The rear flap of a tiller hangs on two sprung rods, and each rod, 18 mm thick, slides 108 mm through this block while the block rocks with it. The block hangs between two ears whose inner faces lie 23.5 mm to each side of the rod's axis, 6 mm thick, with 12.3 mm holes on a line that crosses that axis. A spring of 29 mm diameter rests on its upper face, a sleeve of 23 mm is welded to its lower one, up to 850 N acts along the rod, soil falls on it, and 600 are made a year.

Two short pins, not one through bolt, must carry the block, because the rod occupies the middle. Dowels of 12 mm are pressed into blind holes of 11.97 mm, each 12 mm deep. That leaves 1.75 mm of wall to the rod's bore and 12 mm of pin outside to pass through the ear.

The block is 46 mm wide, with 0.5 mm to each ear. It measures 36 mm the other way, so the spring's 29 mm rests fully on it. Along the rod it is 30 mm, which leaves 9 mm above and below the pins. The rod's bore is 18.5 mm, loose enough for dirt. Loads are slight: 425 N on each pin hole is 3 MPa on average, and 17 MPa at the hole's mouth, because the ear's middle lies 9.5 mm out from the middle of the hole. S235 flat bar therefore does, milled to size with the four edges along the rod rounded to 5 mm, and it welds readily to the sleeve.

CAD program (FreeCAD, mm):

```python
"""Swivel."""

import FreeCAD as App
import Part
from FreeCAD import Vector

ROD_D = 18
SWIVEL_HALF = 15
SIDES = (-1, 1)

DOWEL_HOLE = 11.97

swivel = Part.makeBox(46, 36, 2 * SWIVEL_HALF, Vector(-23, -18, -SWIVEL_HALF))
upright = [e for e in swivel.Edges if e.BoundBox.ZLength > SWIVEL_HALF]
swivel = swivel.makeFillet(5, upright)

holes = [Part.makeCylinder((ROD_D + 0.5) / 2, 2 * SWIVEL_HALF + 2, Vector(0, 0, -SWIVEL_HALF - 1))]
for s in SIDES:
    holes.append(Part.makeCylinder(DOWEL_HOLE / 2, 12, Vector(s * 11, 0, 0), Vector(s, 0, 0)))

result = swivel.cut(holes).removeSplitter()
Part.show(result)
```
